Two uprights form the mast of a serving robot, and three trays hang behind them. Design the upright, alike for left and right.

Heights are from the frame plate it stands on; sideways distances are from the mast's centre plane:
- Its foot is joined to the 4 mm steel frame plate.
- A steel box beam, 40 mm wide and 30 mm high, lies on that plate from 35 to 75 mm out. It runs back from the upright's rear face and is welded to it. A 3 mm gusset joins the two on the inside, and reaches 74 mm up the upright.
- Three tray pads, 96 mm wide, lie across the rear faces of both uprights, centred at 76, 304 and 532 mm.
- A 70 mm wide plate for the head stands between the uprights, from 589 to 649 mm.
- A plastic cover takes 3.5 mm tapping screws into the rear face, 62 mm out, at 88, 316 and 544 mm.
- Load on the pair: 137 N a tray, 234 mm behind the uprights' rear faces. The trays should not visibly sag.
- Room: from 35 to 90 mm out, and 32 mm forward from the rear face.
- Indoors.
- 4,000 a year.

With 15 mm from the rear face to the tube's middle, three trays give 3 x 137 N x 0.249 m = 102 N m at the foot, or 51 N m for each upright. Standard steel box tube, sawn to 649 mm, carries that with no tooling and welds directly to plate and pads.

I take 40 x 30 x 2 mm with the 30 mm side front to back. Its section modulus is 2,340 mm3, so the stress is 22 MPa. Sag is the better measure: with its foot held by the beams and gussets, the mast leans by about 0.002 rad at the top tray, which is 1 mm at a point 460 mm behind it.

The 40 mm width runs from 35 to 75 mm out. It touches the head's plate on the inside, gives the tray pads 13 mm of overlap for welding, and still lies behind the cover's screws. Those screws sit 7 mm off the tube's own centre line. I drill three 2.8 mm pilots on one side of that line, straight through the rear and front walls, so one tube fits left and right: turned half round about its length, the right one is the left one. Pilots on both sides of the line in the rear face would also do that, but three of them would lie 48 mm out, right at the side edges of the tray pads, where a weld would run into them. This way the pads' side welds run unbroken, and the spare holes face forward, clear of every weld. A pin in the welding jig enters one rear pilot 62 mm out, so that no tube is welded in the wrong way round.

The part in build123d (millimetres):

```python
"""Spine tube. Its origin is the middle of its foot, 55 mm out from the mast's centre plane, and its rear face looks to -y. This is the right one; turned half round about z, it is the left one. TRAY_Z, TUBE_TOP and UPPER_PLATE_Z are heights above the floor."""

from build123d import *

LOW = (Align.CENTER, Align.CENTER, Align.MIN)
Y = Vector(0, 1, 0)
TRAY_Z = 334
TRAY_PITCH = 228
TRAY_LEVELS = [TRAY_Z + k * TRAY_PITCH for k in range(3)]
TUBE_W, TUBE_D, TUBE_WALL, TUBE_R, TUBE_X, TUBE_TOP = 40, 30, 2, 4, 55, 885
COVER_SCREW_X, COVER_SCREW_Z, SPINE_PILOT = 62, -10, 2.8  # the cover's screws: out from the mast's centre plane, up from each tray level, and their pilot holes
DECK_T = 4
UPPER_PLATE_Z = 232
FRAME_Z = UPPER_PLATE_Z + DECK_T


def facing(at, way, x=None):
    """The place at a point whose z looks along way."""
    return Location(Plane(at, x_dir=x, z_dir=way))


def box_tube(length):
    with BuildPart() as tube:
        with BuildSketch():
            RectangleRounded(TUBE_W, TUBE_D, TUBE_R)
            RectangleRounded(TUBE_W - 2 * TUBE_WALL, TUBE_D - 2 * TUBE_WALL, TUBE_R - TUBE_WALL, mode=Mode.SUBTRACT)
        extrude(amount=length)
    return tube.part


SPINE_HOLES = [(COVER_SCREW_X - TUBE_X, -TUBE_D / 2, z + COVER_SCREW_Z - FRAME_Z) for z in TRAY_LEVELS]

with BuildPart() as tube:
    add(box_tube(TUBE_TOP - FRAME_Z))
    with Locations(*[facing(at, Y) for at in SPINE_HOLES]):
        Cylinder(SPINE_PILOT / 2, TUBE_D, align=LOW, mode=Mode.SUBTRACT)  # through both walls, for the tube's use on either side

result = tube.part
```
